In an air gripper this part is both the piston rod and the wedge that moves three jaws, 120° apart, in and out over a 4.3 mm forward stroke; 3,000 are needed a year. Taking its rear end as zero, with the jaws closed, the piston holds the first 2.5 mm in a 7.005 mm pilot with an M3 bolt reaching 5.1 mm in, a lip seal follows, a 7.005 mm bearing runs from 9.9 to 12.4 mm, the pocket's floor lies at 12.7 mm, the jaws' soles at 14.6 mm and a fixed cover at 22 mm. Each jaw has a T-recess leaning 28° inward toward the front, 6.3 mm wide and 1.5 mm deep, its floor at radius 8.3 mm at the sole, behind 1.5 mm lips with a 3.4 mm gap; the part enters from the front through 6.025 mm wide slots and carries 188 N pushing and 165 N pulling, greased.

One piece does both jobs, so rod and ramps share an axis. I turn it from C45 bar, mill the ribs, harden it right through to 48 HRC and grind the shank to 6.97 mm, which leaves 0.035 mm of play in the bearing. The wheel's 0.5 mm run-out starts at 12.4 mm, just outside the bearing.

The head is 4.6 mm high and ends at 17.5 mm, so it stops 0.2 mm short of the cover after its stroke. Its three arms are 5.7 mm wide and pass the entry slots with 0.16 mm a side.

Each arm carries a T-rib 1.4 mm thick on a 2.8 mm web. The rib's back pushes the jaw out and its underside pulls it in, each with 0.05 mm of play. A 0.5 mm chamfer on the ribs' feet leads them into the jaws.

Around the M3 thread the shank keeps 31 mm², so 165 N gives only 5 MPa.

The model, in CadQuery:

```python
"""Wedge cam."""

from math import cos, radians, sin, tan
import cadquery as cq

M3 = (3, 0.5)
THREAD_MOUTH = 0.15  # chamfer beyond the major diameter
RUN_OUT = 2  # pitches of tap drill below the thread
DRILL_POINT = 140
LEAD_IN = 0.3
LEAD_ANGLE = 30  # degrees off the way in
BODY_L = 35
JAWS = 3
RING_Z = 1.5
BORE_END_Z = 19.2
STROKE = 4.3  # gives each jaw its 2 mm beyond the play of wedge and guide
ROD_SIZE = 7
ROD_LIP_L = 0.8
ROD_GROOVE_W = 2.3
ROD_LAND_L = 2.5
ROD_LEAD = 0.3
ROD_GROOVE_Z = BORE_END_Z + ROD_LIP_L
ROD_LAND_Z = ROD_GROOVE_Z + ROD_GROOVE_W
POCKET_Z = ROD_LAND_Z + ROD_LAND_L + ROD_LEAD
GUIDE_Z = 27
PLATE_T = 0.6
PLATE_Z = BODY_L - PLATE_T
JAW_Z = GUIDE_Z + 0.02  # on the coats of slot and sole
WEDGE = 28  # degrees off the axis
RAMP_R = 8.3  # where the recess's floor meets the sole
RECESS_T = 1.5
LIP_T = 1.5
WEDGE_PLAY = 0.05  # on each working face of the rib
LIP_ROOM = 0.2  # behind the lips
RIB_W = 5.7
RIB_LEAD = 0.5  # chamfer on the ribs' feet
WEB_W = 2.8
CAP_T = 3.5
RING_T = 1
CAP_Z = RING_Z + RING_T
PISTON_Z = CAP_Z + CAP_T
PISTON_L = BORE_END_Z - STROKE - PISTON_Z
PILOT_DEPTH = 2.5
CAM_Z = PISTON_Z + PISTON_L - PILOT_DEPTH
CAM_ROOM = 0.2  # to the pocket's floor when closed and to the plate when open
CAM_L = PLATE_Z - CAM_ROOM - STROKE - CAM_Z
SHANK_L = POCKET_Z + CAM_ROOM - CAM_Z
SHANK_D = ROD_SIZE - 0.03  # ground to f8; 0.035 of play in the anodised hole
SHANK_FILLET = 0.5  # run-out of the grinding wheel, which stays outside the rod's land
CAM_D = 18
CAM_FILLET = 3.5
CAM_THREAD_L = 6


def drill_point(d):
    return d / 2 / tan(radians(DRILL_POINT / 2))


def tap_drill(thread, length):
    """Diameter and full-diameter depth of the drill for a blind thread."""
    d, pitch = thread
    return d - pitch, length + RUN_OUT * pitch


def tapped_hole(thread, length):
    """Cutter for a blind tapped hole that goes down from Z = 0."""
    r = thread[0] / 2
    mouth = r + THREAD_MOUTH
    core_d, depth = tap_drill(thread, length)
    point = drill_point(core_d)
    return (
        cq.Workplane("XZ")
        .polyline([(0, 0), (0, -depth - point), (core_d / 2, -depth), (core_d / 2, -length), (r, -length), (r, r - mouth), (mouth, 0)])
        .close()
        .revolve(360, (0, 0, 0), (0, 1, 0))
    )


def cam_star(radius, length):
    """Prism of the cam's head: three arms, cut off at that radius."""
    return (
        cq.Workplane("XY")
        .polarArray(radius / 2, 0, 360, JAWS)
        .box(radius, RIB_W, length, centered=(True, True, False))
        .edges("|Z")
        .edges(cq.selectors.BoxSelector((-RIB_W, -RIB_W, 0), (RIB_W, RIB_W, length)))
        .fillet(CAM_FILLET)
    )


def ramp_plane(sole_z):
    """The floor of a jaw's recess: X runs down the slope, Z points away from the axis."""
    return cq.Plane(
        origin=(RAMP_R, 0, sole_z),
        xDir=(sin(radians(WEDGE)), 0, -cos(radians(WEDGE))),
        normal=(cos(radians(WEDGE)), 0, sin(radians(WEDGE))),
    )


SHANK_LEAD = LEAD_IN / tan(radians(LEAD_ANGLE))

ramp, shank = ramp_plane(JAW_Z - CAM_Z), SHANK_D / 2
head_l = CAM_L - SHANK_L

# Turned blank: the shank with its lead-in, run-out and thread, and a disc whose chamfer leads the ribs' feet in
cam = (
    cq.Workplane("XZ")
    .moveTo(0, 0)
    .lineTo(shank - LEAD_IN, 0)
    .lineTo(shank, SHANK_LEAD)
    .lineTo(shank, SHANK_L - SHANK_FILLET)
    .tangentArcPoint((shank + SHANK_FILLET, SHANK_L), relative=False)
    .lineTo(CAM_D / 2 - RIB_LEAD, SHANK_L)
    .lineTo(CAM_D / 2, SHANK_L + RIB_LEAD)
    .lineTo(CAM_D / 2, CAM_L)
    .lineTo(0, CAM_L)
    .close()
    .revolve(360, (0, 0, 0), (0, 1, 0))
    .cut(tapped_hole(M3, CAM_THREAD_L).rotate((0, 0, 0), (1, 0, 0), 180))
)

# Head: three arms out of the disc; three round fingers grip it in the hollows between them
cam = cam.intersect(cam_star(CAM_D, CAM_L))

# On each arm a ramp, and a groove on either side for the jaw's lips
slope = (
    cq.Workplane(ramp)
    .workplane(offset=-WEDGE_PLAY)
    .rect(3 * head_l, 2 * RIB_W)
    .extrude(head_l)
)
grooves = (
    cq.Workplane(ramp)
    .workplane(offset=-RECESS_T + WEDGE_PLAY)
    .pushPoints([(0, -(WEB_W + RIB_W) / 2), (0, (WEB_W + RIB_W) / 2)])
    .rect(3 * head_l, RIB_W)
    .extrude(-(WEDGE_PLAY + LIP_T + LIP_ROOM))
)
for k in range(JAWS):
    angle = k * 360 / JAWS
    cam = cam.cut(slope.rotate((0, 0, 0), (0, 0, 1), angle))
    cam = cam.cut(grooves.rotate((0, 0, 0), (0, 0, 1), angle))

result = cam
```
